Design the toothed wheel for an outer row of a three-row roller chain that turns a mixing auger. The middle row has its own 33-tooth wheel on the hub. One of these parts runs on each side of it, carried by the same three round stays.

Datum: the auger's axis.
- Chain: pitch 44.45 mm, rollers 25.4 mm, 25.2 mm between inner plates, rows 52.2 mm apart.
- Stays: 40 mm in diameter, three equally spaced on a 350 mm circle.
- Teeth must line up with those of the middle wheel, where one stay lies 30° anticlockwise of the middle of a tooth gap, seen from the rear.
- On one side the part runs round a fixed bearing cap 230 mm in diameter. Both sides should use the same part.
- If an auger jams, one row pulls with 20 kN.
- It runs in an oil bath at 22 rpm, in both directions.
- Four per machine, 100 a year.

There is no hub here, only teeth and three stays, so the part is a flat ring. It is laser-cut from 450 HB wear plate, hard enough for the rollers without later heat treatment. It is preheated before it is welded to the stays.

Thirty-three teeth give a pitch circle of 467.6 mm. The plate is 20 mm thick and leaves 2.6 mm on each side inside the chain. The 260 mm bore clears the bearing cap by 15 mm all round. It also leaves about 25 mm of steel inside each stay hole, much as there is between the hole and the tooth roots.

Three stays on 33 teeth put exactly eleven teeth between one stay and the next. In any of the three positions the teeth line up with the middle wheel, as long as the ring's rear face is to the rear. Turned over, the ring slides onto the stays just as well, but its teeth then stand half a pitch, 22 mm, out of line, and the chain cannot seat. Nothing in the outline tells the two faces apart at a glance, so the laser engraves the word REAR on the rear face, 10 mm high and 0.3 mm deep, midway between two stays. Both rings of an auger are welded with that face to the rear. The holes are 40.4 mm, so the ring slides on before welding.

CAD program (FreeCAD, mm):

```python
"""Auger ring, centred on the auger's axis; +Z faces the rear."""

import math
import FreeCAD as App
import Part
from FreeCAD import Vector


def sin(a): return math.sin(math.radians(a))


def cos(a): return math.cos(math.radians(a))


def asin(v): return math.degrees(math.asin(v))


WHEEL_T = 20
MAIN_CHAIN = (44.45, 25.4, 25.2, 42.2, 16.4)
AUGER_TEETH = 33
RING_BORE = 260
STAY = (40, 134)
STAY_PCD = 350
STAYS = 3
REAR_MARK = ("REAR", 14, 0.3)  # word, font size for capitals 10 mm high, depth

# DejaVu Sans capitals: advance width, then the outline and any counter.
# A pair is a corner; a list of poles with its knots is a curve between corners.
EM = 2048
ASCENT = 1901
LINE_HEIGHT = 2384
GLYPHS = {
    "R": (1423, [
        [(909, 700), ([(974, 678), (1097, 534)], [0, 1, 2]),
         (1159, 408), (1364, 0), (1147, 0),
         (956, 383), ([(882, 533), (743, 631)], [0, 1, 2]),
         (623, 631), (403, 631), (403, 0), (201, 0), (201, 1493),
         (657, 1493), ([(913, 1493), (1165, 1279), (1165, 922), (1034, 736)], [0, 216, 432, 573, 714])],
        [(403, 1327), (403, 797),
         (657, 797), ([(803, 797), (952, 932), (952, 1194), (803, 1327)], [0, 1, 2, 3, 4]),
         (657, 1327)],
    ]),
    "E": (1294, [
        [(201, 1493), (1145, 1493), (1145, 1323), (403, 1323), (403, 881), (1114, 881),
         (1114, 711), (403, 711), (403, 170), (1163, 170), (1163, 0), (201, 0)],
    ]),
    "A": (1401, [
        [(586, 1493), (815, 1493), (1384, 0), (1174, 0), (1038, 383), (365, 383), (229, 0), (16, 0)],
        [(700, 1294), (426, 551), (975, 551)],
    ]),
}


def circle_of(d, count, start=0):
    return [(d / 2 * cos(start + 360 * i / count), d / 2 * sin(start + 360 * i / count)) for i in range(count)]


def holes(shape, d, places):
    for x, y in places:
        shape = shape.cut(Part.makeCylinder(d / 2, WHEEL_T + 2, Vector(x, y, -WHEEL_T / 2 - 1)))
    return shape


def pitch_radius(chain, teeth):
    return chain[0] / 2 / sin(180 / teeth)


def toothed(tooth, count):
    """The face inside a circular pattern of one tooth."""
    return Part.Face(Part.Wire([edge.rotated(Vector(0, 0, 0), Vector(0, 0, 1), 360 * i / count)
                                for i in range(count) for edge in tooth]))


def sprocket_outline(chain, teeth):
    """Roller seats and arc flanks after ISO 606, with a seat on +X."""
    seat = 0.505 * chain[1] + 0.03
    flank, height, half = chain[0] - seat, 0.28 * chain[0], chain[0] / 2
    chord = pitch_radius(chain, teeth) * cos(180 / teeth)
    rise = asin(height / flank)

    def spot(angle, side, step=0.5):
        point = Vector(chord + flank * sin(angle), side * (flank * cos(angle) - half), 0)
        return App.Rotation(Vector(0, 0, 1), 360 * step / teeth).multVec(point)

    tooth = [
        Part.Arc(spot(0, 1, -0.5), Vector(pitch_radius(chain, teeth) - seat, 0, 0), spot(0, -1)).toShape(),
        Part.Arc(spot(0, -1), spot(rise / 2, -1), spot(rise, -1)).toShape(),
        Part.LineSegment(spot(rise, -1), spot(rise, 1)).toShape(),
        Part.Arc(spot(rise, 1), spot(rise / 2, 1), spot(0, 1)).toShape(),
    ]
    return toothed(tooth, teeth)


def contour(items, origin, scale):
    """The face inside one closed line of a letter."""
    def place(p):
        return origin + Vector(p[0] * scale, p[1] * scale, 0)

    edges = []
    for i, item in enumerate(items):
        if isinstance(item[0], list):
            continue
        start = place(item)
        following = items[(i + 1) % len(items)]
        if isinstance(following[0], list):
            poles, knots = following
            end = place(items[(i + 2) % len(items)])
            mults = [3] + [1] * (len(knots) - 2) + [3]
            curve = Part.BSplineCurve()
            curve.buildFromPolesMultsKnots([start] + [place(p) for p in poles] + [end], mults, knots, False, 2)
            edges.append(curve.toShape())
        else:
            edges.append(Part.LineSegment(start, place(following)).toShape())
    return Part.Face(Part.Wire(edges))


def engraving(word, size, depth, centre):
    """The letters as solids reaching down from the centre's level."""
    scale = size / EM
    width = sum(GLYPHS[letter][0] for letter in word)
    pen = centre + Vector(-width / 2 * scale, (LINE_HEIGHT / 2 - ASCENT) * scale, 0)
    letters = []
    for letter in word:
        advance, outlines = GLYPHS[letter]
        solids = [contour(items, pen, scale).extrude(Vector(0, 0, -depth)) for items in outlines]
        body = solids[0]
        for counter in solids[1:]:
            body = body.cut(counter)
        letters.append(body)
        pen = pen + Vector(advance * scale, 0, 0)
    return letters


STAY_HOLES = circle_of(STAY_PCD, STAYS, 30)
teeth = AUGER_TEETH
bore = RING_BORE
stays = STAY_HOLES

outline = sprocket_outline(MAIN_CHAIN, teeth)
outline.translate(Vector(0, 0, -WHEEL_T / 2))
part = outline.extrude(Vector(0, 0, WHEEL_T))
part = holes(part, bore, [(0, 0)])
part = holes(part, STAY[0] + 0.4, stays)
# turned over, the ring fits the stays with its teeth half a pitch out of line
for letter in engraving(*REAR_MARK, Vector(0, STAY_PCD / 2, WHEEL_T / 2)):
    part = part.cut(letter)

result = part
Part.show(result)
```
